In a helicopter's drive, a belt pulley must turn a 15 mm shaft one way and let it run on when the motor stops. This part joins the pulley to the sprags between them.

Requirements, with heights from the bottom of the space on the shaft:

- The space is 26.2 high; 0.2 of it must remain as end play.
- Inside go a sprag insert, 23 outside and 16 long with its washers, and a 15 × 24 × 5 ball bearing at each end. The insert's cage is pressed in.
- The sprags wedge against this part and dent surfaces softer than about 60 HRC.
- The pulley, of aluminium 7075-T6, has a 32 mm bore, is 22 wide and sits at 2 to 24. It is bonded on. A key 3 × 3 × 18 carries the torque; the pulley's keyway is 1.4 deep.
- Peak torque 13.9 N m; 4,600 rpm.
- 200 a year.

Sprags, bearings and pulley must all run true to one axis, so one ring carries every seat. It is turned and keyseated soft from 16MnCr5, case-hardened for the sprags, and then its three bores and the pulley's seat are ground in one holding.

The ring is 26 long. The sprags' track is 23 mm across, between two bearing seats of 23.99, which grip the bearings lightly. Outside, the seat is 31.97 and leaves 0.03 for the bond. A 35 mm collar, 2 high at the foot, sets the pulley's height without a spacer.

The keyseat is 1.8 deep, which leaves 2.7 mm of wall over the sprags. At peak the key carries 13.9 N m / 16 mm = 870 N. On 15 mm of straight flank that is 870 / (1.8 × 15) = 32 MPa in the ring. The key stands only 1.2 into the pulley, which makes 870 / (1.2 × 15) = 48 MPa there, about a tenth of what its aluminium yields at, so the torque doesn't depend on the bond.

The model, in CadQuery:

```python
"""Clutch race. It is keyed into the counter pulley. Its hardened bore is the outer race of the sprags; the countershaft is the inner one."""

import cadquery as cq

LEAD = 0.4  # lead-in of seats and shaft ends
BOND = 0.03  # play of a seat that is bonded with retaining compound
BEARING = {"6002": (15, 32, 9), "6802": (15, 24, 5), "6806": (30, 42, 7), "6900": (10, 22, 6), "6901": (12, 24, 6),
           "6800": (10, 19, 5), "688": (8, 16, 5), "685": (5, 11, 5)}  # bore, outside, width

MAIN_BELT_WIDTH = 20
KEY = (3, 3, 18)  # DIN 6885 A
KEY_SUNK = 1.8
CLUTCH_D = 23
CLUTCH_RACE, CLUTCH_COLLAR = (32, 26), 35  # the outer race: its seat in the pulley and its length; the collar under the pulley
CARRIER_D, CARRIER_WIDTH = BEARING["6802"][1] - 0.01, BEARING["6802"][2]
COUNTER_WIDTH = MAIN_BELT_WIDTH + 2
RACE_D, RACE_SEAT = CLUTCH_RACE[0] - BOND, (CLUTCH_RACE[1] - COUNTER_WIDTH) / 2

key = (
    cq.Workplane("YZ", origin=(RACE_D / 2 - KEY_SUNK, 0, CLUTCH_RACE[1] / 2))
    .slot2D(KEY[2], KEY[0], 90)
    .extrude(KEY[1])
)

race = (
    cq.Workplane("XY")
    .circle(CLUTCH_COLLAR / 2)
    .extrude(RACE_SEAT)
    .faces("|Z")
    .edges()
    .chamfer(0.3)
    .faces(">Z")
    .workplane()
    .circle(RACE_D / 2)
    .extrude(CLUTCH_RACE[1] - RACE_SEAT)
    .faces(">Z")
    .workplane()
    .cboreHole(CLUTCH_D, CARRIER_D, CARRIER_WIDTH)
    .faces("<Z")
    .workplane()
    .hole(CARRIER_D, CARRIER_WIDTH)
    .faces(">Z")
    .edges()
    .chamfer(LEAD)
    .faces("<Z")
    .edges(cq.selectors.RadiusNthSelector(0))
    .chamfer(LEAD)
    .cut(key)
)

result = race
```
